A fan carrier in an outdoor air conditioner has two flat tails hanging down at its front. Each needs a fixed point on the unit's floor, so that the carrier can't sway from side to side.

Datum is the floor's top face, 1.5 mm steel, and the tail's rear face, which is upright. The tail is 32 mm wide and 1.5 mm thick. It ends 16.5 mm above the floor and has a 6.5 mm hole 24 mm up, on its centreline, for M4. The nut must go on from the front, with nothing to hold behind.

The fan's axis is 111.5 mm above the floor and 84 mm to the side of this centreline. Its 190 mm impeller is drawn out forwards past the part at every fan change. As worst case, take the 1.1 kg fan's whole weight, 11 N, pushing level on one tail.

Rain water reaches the floor. With two in each unit, we need 4,000 a year.

A simple angle does this: an upright for the tail and a 19 mm foot for the floor. It is 1.5 mm galvanised steel, laser-cut, bent once, spot-welded to the floor and powder-coated with it, so no fastener pierces the wet floor.

The upright is 32 mm wide, as the tail is. At the bend its section modulus fore and aft, the weak way, is 32 x 1.5² / 6 = 12 mm³, so 11 N at 24 mm gives 11 x 24 / 12 = 22 MPa, which is low for this steel.

A 4 mm hole, 24 mm up, takes a pressed-in M4 stud. The stud can't turn, so the nut goes on from the front alone.

The upright ends 31.5 mm above the floor, with corners rounded to 7.5 mm. The rounding comes no nearer to the fan's axis than √(75.5² + 87.5²) - 7.5 = 108 mm, so the impeller, 95 mm in radius, passes with 13 mm to spare. The lug is symmetrical, so one part serves left and right.

CAD program (CadQuery, mm):

```python
"""Fan lug."""

import cadquery as cq

T_HEAVY = 1.5  # floor, tail and lug
TAB = 19  # the foot, over the outside of the bend
STUD_D = 4
FLANGE = 20  # height of the floor's underside in the unit, where the fan's axis is at 133
BOTTOM = FLANGE
OUTER_FAN_AT = (85, 133)
BRACKET_EDGE = 7.5
TAIL_W = 32
TAIL_L = 95

LUG_STUD = (0, T_HEAVY, OUTER_FAN_AT[1] + BRACKET_EDGE - TAIL_L - BOTTOM - T_HEAVY)
LUG_TOP = LUG_STUD[2] + BRACKET_EDGE

# the origin is the middle of its heel, on the base
lug = (
    cq.Workplane("YZ")
    .moveTo(0, LUG_TOP)
    .lineTo(0, 2 * T_HEAVY)
    .tangentArcPoint((2 * T_HEAVY, 0), relative=False)
    .lineTo(TAB, 0)
    .lineTo(TAB, T_HEAVY)
    .lineTo(2 * T_HEAVY, T_HEAVY)
    .tangentArcPoint((T_HEAVY, 2 * T_HEAVY), relative=False)
    .lineTo(T_HEAVY, LUG_TOP)
    .close()
    .extrude(TAIL_W / 2, both=True)
    .edges("|Y")
    .edges(">Z")
    .fillet(BRACKET_EDGE)
)
lug = lug.cut(cq.Workplane("XZ", origin=LUG_STUD).circle(STUD_D / 2).extrude(5, both=True))

result = lug
```
